- Carries a wastegate actuator on a turbocharger; 50,000 a year, one per actuator.
- Datum: the actuator's axis, at the face on which the actuator stands. X runs toward the bolts, Y toward the mounting face, Z up into the actuator.
- Actuator: a clamped ring of 42 mm diameter, with two M6 studs at X ±13, Y 0. They reach 12.3 mm below the datum and take 6 mm high nuts.
- Its 6 mm rod passes down the axis, leaning up to 3 degrees about a point 7.8 mm above the datum. Air must pass round it.
- Turbocharger: a flat face at Y 26.5, parallel to the axis, with two M8 bolts at X 24 and X 68, Z -22.
- Load: 450 N downward along the axis, with constant shaking.
- Salt spray, 160 °C. Low mass matters.

The actuator stands on a horizontal face and the bolts sit in a vertical one, so I bend one strip of S355 through a right angle. The load acts 24.5 mm from the middle of the flange. On the 42 mm of bend beside the actuator, 4 mm sheet sees 450 × 24.5 / (42 × 4² / 6) = 98 MPa, which leaves room for shaking.

The inside radius is 6 mm, one and a half thicknesses, so the sheet bends without cracking. The flange is 34 mm deep and leaves 12 mm under the bolt centres. The bolt holes are 9 mm, the stud holes 6.6 mm and the rod's hole 10 mm, all clear of the bend.

The arm is rounded at 21 mm round the actuator and tapers away from it to save mass. Arm and flange end square at X 80, 12 mm past the centre of the far bolt, and the flange's lower corner is rounded at 12 mm about that centre. Beyond it they would carry nothing: an arm that ran on to X 103.5 would have about 21 g of dead mass past X 80. Without it the part weighs 181 g. A gusset is pressed across the bend 57.5 mm from the axis. The part is blanked, formed, pierced, tumbled and zinc plated.

The part in FreeCAD (millimetres):

```python
"""Bracket."""

import math

import FreeCAD as App
import Part
from FreeCAD import Vector

ROD_HOLE = 10  # lets the rod rock and the spring side breathe
STUD_SPAN = 26
STUD_HOLE = 6.6
BRACKET_R = 6
ARM_BACK, ARM_HUB, ARM_REACH, ARM_TAPER, TIP_R = 26.5, 21, 80, 16.5, 2  # the arm ends 12 mm past the far bolt's centre
GUSSET_X, GUSSET_L, GUSSET_R, GUSSET_SLOPE = 57.5, 14.5, 4, 15
BRACKET_T, FLANGE_H, FLANGE_LOW = 4, 34, 13
BOLT_X, BOLT_SPAN, BOLT_DROP, BOLT_HOLE = 46, 44, 22, 9  # for the turbocharger's two M8 bolts (ISO 273 medium)
STUDS = [(side * STUD_SPAN / 2, 0) for side in (-1, 1)]
BOLTS = [(BOLT_X + side * BOLT_SPAN / 2, -BOLT_DROP) for side in (-1, 1)]


def edge_at(shape, middle):
    """The edge whose middle lies at the given point."""
    return min(shape.Edges, key=lambda edge: (edge.CenterOfMass - middle).Length)


def prism(points, direction):
    """The closed polygon through the points, extruded."""
    return Part.Face(Part.makePolygon(points + points[:1])).extrude(direction)


def bracket_form(inset):
    """All that lies under the bracket's outer face, with bend and gusset; inset by the thickness, under its inner face."""
    size = 3 * ARM_REACH
    slope = math.radians(GUSSET_SLOPE)
    axis = Vector(0, -math.cos(slope), math.sin(slope))
    centre = Vector(
        GUSSET_X,
        ARM_BACK - GUSSET_L + GUSSET_R * math.sin(slope),
        GUSSET_R * math.cos(slope),
    )
    gusset = Part.makeCylinder(GUSSET_R + inset, size, centre - axis * (size / 2), axis)
    block = Part.makeBox(size, size, size, Vector(-size / 2, ARM_BACK - inset - size, -inset - size))
    bend = edge_at(block, Vector(0, ARM_BACK - inset, -inset))
    return block.makeFillet(BRACKET_R + BRACKET_T - inset, [bend]).cut(gusset)


taper = math.radians(ARM_TAPER)
heel, toe = [
    Vector(x, x * math.tan(taper) - ARM_HUB / math.cos(taper), 0) for x in (-ARM_HUB, ARM_REACH)
]
arm = prism(
    [heel, toe, Vector(ARM_REACH, ARM_BACK, 0), Vector(-ARM_HUB, ARM_BACK, 0)],
    Vector(0, 0, -FLANGE_H),
)
half_down = Vector(0, 0, -FLANGE_H / 2)
arm = arm.makeFillet(ARM_HUB, [edge_at(arm, heel + half_down)])
arm = arm.makeFillet(TIP_R, [edge_at(arm, toe + half_down)])

flange = prism(
    [
        Vector(x, ARM_BACK, z)
        for x, z in [
            (-ARM_HUB, 0),
            (-ARM_HUB, -FLANGE_LOW),
            (ARM_HUB, -FLANGE_H),
            (ARM_REACH, -FLANGE_H),
            (ARM_REACH, 0),
        ]
    ],
    Vector(0, -2 * ARM_BACK, 0),
)
flange = flange.makeFillet(BRACKET_T, [edge_at(flange, Vector(-ARM_HUB, 0, -FLANGE_LOW))])
flange = flange.makeFillet(
    FLANGE_H - BOLT_DROP,
    [edge_at(flange, Vector(x, 0, -FLANGE_H)) for x in (ARM_HUB, ARM_REACH)],
)

rod_hole = Part.makeCylinder(ROD_HOLE / 2, 2 * FLANGE_H, Vector(0, 0, -FLANGE_H))
stud_holes = [
    Part.makeCylinder(STUD_HOLE / 2, 2 * FLANGE_H, Vector(x, y, -FLANGE_H)) for x, y in STUDS
]
bolt_holes = [
    Part.makeCylinder(BOLT_HOLE / 2, 4 * ARM_BACK, Vector(x, -2 * ARM_BACK, z), Vector(0, 1, 0))
    for x, z in BOLTS
]

result = arm.common(flange).common(bracket_form(0)).cut(bracket_form(BRACKET_T))
for hole in [rod_hole] + stud_holes + bolt_holes:
    result = result.cut(hole)
result = result.removeSplitter()
Part.show(result)
```
